- The crank at each end of a walking toy's drive shaft: it carries a front leg round a circle of 3.6 mm radius at 82 rpm.
- Distances run out from the toy's middle plane, along the shaft.
- **Shaft:** 3 mm steel hexagon, ending at 24. A groove, 2.3 mm across its bottom, runs from 12.8 to 14.
- **Body (ABS):** a sleeve with a bore of 6.8 mm at 16, opening to 6.9 at 22.4. There a 14 mm recess begins, open at 24.4. Another part fills the sleeve up to 12.6.
- **Leg (ABS):** lies from 26.7 to 36, with a bore of 4.55 mm at its outer face. A 2 x 4 mm thread-forming screw with a 6 mm washer head keeps it on, and must not clamp it.
- **Load:** the drive slips at 45 mN m, so about 12.5 N at the leg, square to the throw.
- A child pushes it on by hand, without tools.
- 200,000 a year.

A child must fit this crank by hand, and it must then stay on. That calls for a snap, and acetal suits both the snap and running in ABS. It is injection moulded.

- Two arms, 1.2 mm thick and 4.7 mm long to the catch, reach down the sleeve. Their barbs stand 0.34 mm in, and drop into the shaft's groove. The strain while snapping is about 1.5 × 1.2 × 0.33 / 4.7² = 2.7%.
- The hexagon's core pin comes from outside, down to the barbs, so nothing is undercut.
- A 6.6 mm journal runs in the sleeve. The 13.4 mm disc sits in the recess, 0.2 mm off its floor.
- The crank pin is 4.3 mm at its tip and ends at 36.15. The washer seats on the pin, and the leg keeps 0.3 mm of end play.
- At the pin's shoulder, 12.5 N × 4.8 mm gives about 7 MPa.
- The gate sits on a flat sunk 0.4 mm behind the rim, so its stub can't rub.

CAD program (CadQuery, mm):

```python
"""Cam. The crank: its pin lies along X. It pushes on with 15 N and pulls off with about 60."""

import math
import cadquery as cq

CORE_DRAFT = 0.6  # ribs, bosses and bores
LEAD_IN = 0.3
PLAY = 0.15  # between moulded faces that slide
GATE_SUNK = 0.4
PILOT_D = 1.6
THROW = 3.6
CAM_D, CAM_BACK, CAM_FACE = 13.4, 22.6, 24.7
CAM_GATE_W, CAM_GATE_H = 5.6, 1.1  # a flat behind the cam's rim keeps what is left of its gate off the body's recess
JOURNAL_D = 6.6
CAM_HUB_END = 18.6
CAM_ARM_T, CAM_BARB, CAM_BARB_Z = 1.2, 0.34, (12.9, 13.9)  # two arms of each cam snap into the shaft's groove
PIVOT_D = 4.3
FRONT_BACK, FRONT_FACE = 26.7, 36  # the front leg's open back and its outermost face
SHAFT_AF = 3
HEX_PLAY = 0.02


def slope(angle):
    return math.tan(math.radians(angle))


def hexagon(across_flats):
    """Corners of a hexagon with two flats across X."""
    radius = across_flats / math.sqrt(3)
    angles = [math.radians(30 + 60 * k) for k in range(6)]
    return [(radius * math.cos(a), radius * math.sin(a)) for a in angles]


def turned(profile, x=0):
    """A profile of (radius, z), revolved about the vertical axis at x."""
    return cq.Workplane("XZ", origin=(x, 0, 0)).polyline(profile).close().revolve(360, (0, 0, 0), (0, 1, 0))


def cam_bore():
    """The hexagon's core pin comes from outside, down to the barbs, and leaves a narrow flat on the crank pin"""
    across = SHAFT_AF + HEX_PLAY
    return (
        cq.Workplane("XY", origin=(0, 0, CAM_BARB_Z[1]))
        .polyline(hexagon(across)).close()
        .workplane(offset=CAM_FACE - CAM_BARB_Z[1])
        .polyline(hexagon(across)).close()
        .workplane(offset=FRONT_FACE + 1 - CAM_FACE)
        .polyline(hexagon(across + 2 * 0.12)).close()
        .loft(ruled=True)
    )


def cam_gate_relief():
    height, draft = CAM_GATE_H + 1, 5
    x0, x1 = -2 * CAM_D, GATE_SUNK - CAM_D / 2
    grown = 2 * height * slope(draft)
    return (
        cq.Workplane("XY", origin=((x0 + x1) / 2, 0, CAM_BACK - 1))
        .rect(x1 - x0 + grown, CAM_GATE_W + grown)
        .extrude(height, taper=draft)
    )


def pilot():
    """The cored hole of a thread-forming screw."""
    mouth, floor = FRONT_FACE + PLAY, FRONT_BACK + 3
    top = mouth + 0.5
    r = PILOT_D / 2 - (mouth - floor - 2) * slope(CORE_DRAFT)
    return turned([(0, floor), (r, floor), (r + (top - floor) * slope(CORE_DRAFT), top), (0, top)], THROW)


# cam and journal
r, journal_r = CAM_D / 2, JOURNAL_D / 2
lead = CAM_HUB_END + LEAD_IN
body = turned([
    (0, CAM_HUB_END),
    (journal_r - LEAD_IN, CAM_HUB_END),
    (journal_r, lead),
    (journal_r + (CAM_BACK - lead) * slope(CORE_DRAFT), CAM_BACK),
    (r, CAM_BACK),
    (r - 0.03, CAM_FACE - 0.4),
    (r - 0.43, CAM_FACE),
    (0, CAM_FACE),
])

# crank pin
pin_r, boss_r = PIVOT_D / 2, PIVOT_D / 2 + 0.7
pin_root, shoulder, pin_end = CAM_FACE - 1, FRONT_BACK - PLAY, FRONT_FACE + PLAY
crank_pin = turned([
    (0, pin_root),
    (boss_r + (shoulder - pin_root) * slope(CORE_DRAFT), pin_root),
    (boss_r, shoulder),
    (pin_r + (pin_end - LEAD_IN - shoulder) * slope(CORE_DRAFT), shoulder),
    (pin_r, pin_end - LEAD_IN),
    (pin_r - LEAD_IN, pin_end),
    (0, pin_end),
], THROW)

# snap arms
(flat, half), (tip, catch) = hexagon(SHAFT_AF + HEX_PLAY)[0], CAM_BARB_Z
barb, back = flat - CAM_BARB, flat + CAM_ARM_T
snap_arm = (
    cq.Workplane("XZ")
    .polyline([
        (flat, CAM_HUB_END),
        (flat, catch),
        (barb, catch),
        (barb, tip + 0.3),
        (barb + CAM_BARB / 2, tip),
        (back - 0.1, tip),
        (back, CAM_HUB_END),
    ])
    .close()
    .extrude(half, both=True)
)

cam = (
    body.union(crank_pin)
    .cut(cam_bore())
    .cut(cam_gate_relief())
    .cut(pilot())
    .union(snap_arm)
    .union(snap_arm.mirror("YZ"))
)

result = cam
```
